Design the moving table of a 200 mm slide: it carries 30 kg, bolted on with M4 screws, and takes 1,270 N from a ball nut on a 12 mm screw. From the screw's axis at the table's middle, x away from the motor, two guide blocks (27 wide, 45.4 long) sit at y ±22 with tops at z -12.5 and M3 threads, 3.5 deep, on a 20 x 20 grid. The nut comes in from the +x side: body 24 mm, 28 long overall, with a flange 40 mm and 6 thick, 25 over its level flats, and M3 x 8 screws on a 32 mm circle, 30 degrees from level, that reach 5.5 mm beyond it; it must find its own centre on the screw. Uprights 260 mm apart, with tops at z 13, bound the travel, and long payloads pass over them. The base's top is at z -25. The -y side takes a switch flag and a cable clamp. We make 1,200 a year.

One piece milled from 6061-T6 plate, 50 x 80 x 30 mm, holds nut, guide blocks and payload. At 50 mm long it leaves 5 mm of over-run at each end. Its top is at z 14, 1 mm over the uprights.

Two channels, 27.2 mm wide, straddle the blocks. The inner wall of the -y one bears on its block and locates the table; the other leaves 0.1 mm each side, so its block finds its own place before its screws are tightened. After that, only parallel rails keep the table from binding.

The nut's seat is 24.3 mm, which lets it shift 0.15 mm each way before its flange is tightened. The flange lies flush in a pocket open below.

Eight 6 mm wells lead to the block screws, over a 2.8 mm floor. The nut crosses two wells, so button heads are needed, tightened before it goes in.

Payload threads are on 32 x 60 mm, 1.3 mm from the nearest wells, and are tapped before those are cut. Two M3 holes and an M4 serve flag and clamp.

The part in build123d (millimetres):

```python
"""Carriage."""

import math
from build123d import *

PITCH = {1.6: 0.35, 2: 0.4, 3: 0.5, 4: 0.7, 5: 0.8}
CLEAR = {3: 3.4, 4: 4.5, 5: 5.5}
DRILL_POINT = 140
EDGE = 0.3  # broken edges, mouths of small holes
LEAD_IN = 0.5  # mouths of seats, ends of shafts
CORNER_R = 0.5  # broken corners of milled outlines
AXIS_Z = 45
BASE_W = 80
BASE_H = 20
SEAT_DEPTH = 0.5  # milled rail seats, each with a shoulder on its inner side
RAIL_Y = 22
RAIL_Z = BASE_H - SEAT_DEPTH
GUIDE_W = 27
GUIDE_TOP = 13
GUIDE_GRID = 20
NUT_D = 24
NUT_L = 28
FLANGE_D, FLANGE_AF, FLANGE_T, FLANGE_PCD, FLANGE_ANGLE = 40, 25, 6, 32, 30
FLANGE_HOLES = [(s * FLANGE_PCD / 2 * math.cos(math.radians(FLANGE_ANGLE)), t * FLANGE_PCD / 2 * math.sin(math.radians(FLANGE_ANGLE))) for s in (-1, 1) for t in (-1, 1)]
CARRIAGE_L, CARRIAGE_TOP, CARRIAGE_BOTTOM = 50, 14, -16
CHANNEL_W, CHANNEL_Z = GUIDE_W + 0.2, RAIL_Z + GUIDE_TOP - AXIS_Z
CHANNEL_YS = (-RAIL_Y - (CHANNEL_W - GUIDE_W) / 2, RAIL_Y)  # the near seat's inner wall lies on its block and locates the carriage
WELL_D = 6
WELL_FLOOR = 2.8
WELLS = [(s * GUIDE_GRID / 2, r * RAIL_Y + t * GUIDE_GRID / 2) for r in (-1, 1) for t in (-1, 1) for s in (-1, 1)]
LOAD_GRID, LOAD_TAP = (32, 60), 10
SIDE_Z, FLAG_XS, CLAMP_X = -1, (-11.5, 11.5), -19  # two M3 for a switch flag, and one M4 for a clamp on the payload's cable
FLAG_TAP, CLAMP_TAP, FLANGE_TAP = 4.5, 6, 7.5  # the M3 holes open into the wells, beyond their screws' tips
NUT_SEAT_D, NUT_SEAT_L = NUT_D + 0.3, NUT_L + 0.5  # the nut centres itself on the screw, 0.15 each way; its body shuts the two wells that meet its seat
PASSAGE_D = 15  # beyond the nut, clear of the other wells
POCKET_W, POCKET_TOP, POCKET_R = FLANGE_D + 1, FLANGE_AF / 2 + 0.2, 4.5
DOWN = (Align.CENTER, Align.CENTER, Align.MAX)


def turned(outline):
    """A solid of revolution about Z from (radius, z) corners."""
    with BuildPart() as body:
        with BuildSketch(Plane.XZ):
            Polygon(*outline, align=None)
        revolve(axis=Axis.Z)
    return body.part


def hole(*steps, mouth=EDGE, point=False):
    """The room of a hole along -Z: (diameter, depth) steps under a chamfered mouth."""
    outline, top = [(0, 0), (steps[0][0] / 2 + mouth, 0)], mouth
    for d, depth in steps:
        outline += [(d / 2, -top), (d / 2, -depth)]
        top = depth
    tip = d / 2 / math.tan(math.radians(DRILL_POINT / 2)) * point
    return turned(list(dict.fromkeys([*outline, (0, -depth - tip)])))


def drill_depth(d, depth):
    """A blind thread is drilled three pitches deeper."""
    return depth + 3 * PITCH[d]


def tapped(d, depth, drilled=None, mouth=EDGE):
    return hole((d, depth), (d - PITCH[d], drilled or drill_depth(d, depth)), mouth=mouth, point=True)


def facing(point, way):
    """A place at point, with Z along way."""
    return Plane(origin=point, z_dir=way).location


def corners(grid):
    return [(s * grid[0] / 2, t * grid[1] / 2) for s in (-1, 1) for t in (-1, 1)]


WELL_DEPTH = CARRIAGE_TOP - CHANNEL_Z - WELL_FLOOR

nut_end, pocket_floor = Plane.YZ.offset(CARRIAGE_L / 2), CARRIAGE_L / 2 - FLANGE_T
with BuildPart() as carriage:
    with BuildSketch(Plane.XY.offset(CARRIAGE_BOTTOM)):
        RectangleRounded(CARRIAGE_L, BASE_W, CORNER_R)
    extrude(amount=CARRIAGE_TOP - CARRIAGE_BOTTOM)
    chamfer(carriage.faces().filter_by(Axis.Z).edges(), EDGE)
    with Locations(*((0, y, CHANNEL_Z) for y in CHANNEL_YS)):  # seats for two MGN12H blocks
        Box(CARRIAGE_L, CHANNEL_W, CHANNEL_Z - CARRIAGE_BOTTOM, align=DOWN, mode=Mode.SUBTRACT)
    with Locations(*((x, y, CARRIAGE_TOP) for x, y in WELLS)):
        add(hole((WELL_D, WELL_DEPTH), (CLEAR[3], WELL_DEPTH + WELL_FLOOR)), mode=Mode.SUBTRACT)
    with Locations(*((x, y, CARRIAGE_TOP) for x, y in corners(LOAD_GRID))):
        add(tapped(4, LOAD_TAP, mouth=0), mode=Mode.SUBTRACT)
    with Locations(*(facing((x, -BASE_W / 2, SIDE_Z), (0, -1, 0)) for x in FLAG_XS)):
        add(tapped(3, FLAG_TAP, mouth=0), mode=Mode.SUBTRACT)
    with Locations(facing((CLAMP_X, -BASE_W / 2, SIDE_Z), (0, -1, 0))):
        add(tapped(4, CLAMP_TAP), mode=Mode.SUBTRACT)
    # The flange of the SFK1204 nut lies flush in a pocket that is open below
    with BuildSketch(nut_end):
        with Locations((0, POCKET_TOP)):
            RectangleRounded(POCKET_W, POCKET_W, POCKET_R, align=(Align.CENTER, Align.MAX))
    extrude(amount=-FLANGE_T, mode=Mode.SUBTRACT)
    with Locations(facing((pocket_floor, 0, 0), (1, 0, 0))):
        add(hole((NUT_SEAT_D, NUT_SEAT_L - FLANGE_T), (PASSAGE_D, CARRIAGE_L), mouth=LEAD_IN), mode=Mode.SUBTRACT)
    with Locations(*(facing((pocket_floor, y, z), (1, 0, 0)) for y, z in FLANGE_HOLES)):
        add(tapped(3, FLANGE_TAP, mouth=0), mode=Mode.SUBTRACT)

result = carriage.part
```
